If a limit switch fails, the lift of a warehouse robot runs on until steel meets bronze. Something soft must take up that last contact.

- Six places on each robot, at the top and bottom of three guide bushes; 1,800 pieces a year.
- At each place a 28 mm post passes through the middle and must slide freely.
- Above the bush both facing parts are at least 38 mm across; below it a 36 mm steel face meets a 34 mm bronze one.
- At the normal end of travel the faces are 3 mm apart. At least 0.8 mm of that must stay free, so that the switch can act first.
- Three pieces share up to 25 kN if the drive pushes on at its limit.
- Grease from the bushes reaches the place.

Grease rules out natural rubber, so the ring is NBR, die cut from 2 mm sheet. That thickness leaves 1 mm of free overrun in the 3 mm gap.

The outside is 36 mm, so one ring serves every place and lies fully on the steel face below the bush. The bore is 30 mm, 1 mm clear of the post all round, so the ring doesn't drag on the ground surface. It is glued to the face it rests on.

The ring's area is 311 mm², and the bronze face below the bush covers less of it. A third of 25 kN presses it with at least 27 MPa, more than such a narrow ring can be trusted with. So it softens the first touch, and must be inspected and probably replaced after a fault.

The part in build123d (millimetres):

```python
"""Buffer washer."""

from build123d import *

WASHER_T = 2
POST_D = 28
COLLAR_D = 36


def spots(frame, points, z=0):
    return [frame * Pos(x, y, z) for x, y in points]


CENTRE = [(0, 0)]
HERE = Location()


def rounds(points, d, z0, z1, frame=HERE, mode=Mode.ADD):
    with Locations(*spots(frame, points, (z0 + z1) / 2)):
        Cylinder(d / 2, abs(z1 - z0), mode=mode)


def holes(points, d, z0, z1, frame=HERE):
    rounds(points, d, z0, z1, frame, Mode.SUBTRACT)


with BuildPart() as washer:
    rounds(CENTRE, COLLAR_D, 0, WASHER_T)
    holes(CENTRE, POST_D + 2, 0, WASHER_T)

result = washer.part
```
